Two loading lids lie side by side on a plate reader. This part carries the outer end of each lid's hinge, one at the far left and one at the far right. Datum: the lug's middle plane, the top of the partition it stands on, and the hood's front edge (y 0, rearwards positive).

- Pivot: a shoulder screw, 4 mm across and 3.2 mm long, at y -6.5, 29.1 mm above the partition. The hinge bar ends 1.5 mm from the middle plane.
- Partition: M4 threads 13 mm to the left, at y 8 and 20.
- The lug rises through a slot in the front cover, 3 mm wide, from y -12.5 to the cover's rear edge. The cover's underside is 20 mm above the partition there.
- The hood's front face starts at y 0, 22 mm up.
- Load: half of a 0.31 kg lid, and a sideways push of 5 N at the pivot.
- Yearly need: 800.

A thin upright with a foot meets this brief, so the lug is 2 mm DC01 steel, laser cut, with one fold, then tumbled and powder coated with the bore plugged. Gaps are given before coating. In the 3 mm slot it has 0.5 mm on each side, and it clears the hinge bar by the same amount.

Below the cover the web is 38 mm long and reaches back over the foot. It stops 17 mm above the partition, 3 mm under the cover. Only an arm 11 mm wide goes on up through the slot, and it passes the hood with 1 mm to spare. The arm ends in a 5.5 mm radius round a 4.1 mm bore, which gives the shoulder screw 0.1 mm of play. That is why the bore is plugged for coating: a coat of 0.07 mm would close it to 3.96 mm, and the screw would not go in.

The foot is 24 mm long and takes both M4 screws under the hood, out of sight. A sideways push bends it most at the fold: 5 x 28/(24 x 2²/6) = 9 MPa, which is little for steel.

The bore runs straight through, so the same lug serves at either end.

The model, in OpenSCAD:

```openscad
// Lug. z = 0 lies 163 mm (DECK) below the partition's top; x and y are as in the brief.

$fn = 96;
eps = 0.01;

TB = 2;  // sheet thickness; below it the inner bend radius
RB = 2;
BEND_B = TB + RB;
CLEAR_4 = 4.5;
KINK = 185;
SLOPE = 4;
LID_T = 3;
BAR_T = 9;
PIVOT_Y = -6;
LID_PIN = 4;
DECK = 163;

PIVOT_H = LID_T + BAR_T / 2;  // above the sloping top face
LUG_FEET = [[-13, 8], [-13, 20]];

bore = LID_PIN + 0.1;
knuckle = 5.5;
leg = 16;

y = PIVOT_Y * cos(SLOPE) - PIVOT_H * sin(SLOPE);
z = KINK + PIVOT_Y * sin(SLOPE) + PIVOT_H * cos(SLOPE);
low = DECK + BEND_B;

module drill(places, d, depth) {
    for (p = places)
        translate([p[0], p[1], DECK - eps])
            cylinder(d = d, h = depth + 2 * eps);
}

// Upright plate with the knuckle for the shoulder screw
module web() {
    rotate([90, 0, 90])
        linear_extrude(TB, center = true)
            difference() {
                union() {
                    polygon([
                        [y - knuckle, low], [26, low], [26, 180],
                        [y + knuckle, 180], [y + knuckle, z], [y - knuckle, z]
                    ]);
                    translate([y, z]) circle(knuckle);
                }
                translate([y, z]) circle(d = bore);
            }
}

// Bend and foot, from y0 to y1; the profile runs 1 mm up into the web
module flange(y0, y1) {
    hinge = [TB / 2 - BEND_B, low];
    step = 360 / $fn;
    translate([0, y1, 0])
        rotate([90, 0, 0])
            linear_extrude(y1 - y0)
                polygon(concat(
                    [for (a = [-90 : step : 0]) hinge + BEND_B * [cos(a), sin(a)]],
                    [[TB / 2, low + 1], [-TB / 2, low + 1]],
                    [for (a = [0 : -step : -90]) hinge + RB * [cos(a), sin(a)]],
                    [[hinge[0] - leg, DECK + TB], [hinge[0] - leg, DECK]]
                ));
}

difference() {
    union() {
        web();
        flange(2, 26);
    }
    drill(LUG_FEET, CLEAR_4, TB);
}
```
